A toy's rear frame has two parallel plywood plates, each 2 mm thick, which must stand 23.8 mm apart between their inner faces. This piece ties and spaces them at one of two places, through a slot in each plate measuring 5 mm along the plate and 2.2 mm across. Nothing may stand out beyond the plates' outer faces. A child pushes the frame together by hand, and later grips it with perhaps 10 N from side to side. The yearly need is 100,000.

The bar has to set a distance and hold on by itself, so I make it a flat strip with a tab at each end, laser-cut from 2 mm plywood.

The body is 7.5 mm wide and 23.8 mm long; its shoulders, 1.15 mm on each side of a tab, stop the plates at the right spacing. Even if one bar takes the whole 10 N, that is about 2 MPa on the shoulders.

The tabs are 5.2 mm wide in 5 mm slots, so they grip by their cut edges. The sheet's thickness varies more than the laser's cut, so I leave play in that direction. Each tab is 2 mm long and ends flush with the plate. Corners are cut off by 0.3 mm to help a child find the slot.

CAD program (CadQuery, mm):

```python
"""Cross bar."""

import cadquery as cq

PLY = 2
LEAD_IN = 0.3
CASE_T = 18.8
FRONT_IN = CASE_T / 2
FRONT_OUT = FRONT_IN + PLY
SLOT_L = 5
BAR_W = 7.5
TAB_GRIP = 0.2  # the tabs grip by their cut edges, whatever the sheet's thickness
REAR_IN = FRONT_OUT + 0.5
REAR_OUT = REAR_IN + PLY

bar = (
    cq.Workplane("XY")
    .rect(SLOT_L + TAB_GRIP, 2 * REAR_OUT)
    .extrude(PLY)
    .edges("|Z")
    .chamfer(LEAD_IN)
    .union(
        cq.Workplane("XY").rect(BAR_W, 2 * REAR_IN).extrude(PLY)  # the shoulders space the plates
    )
)

result = bar
```
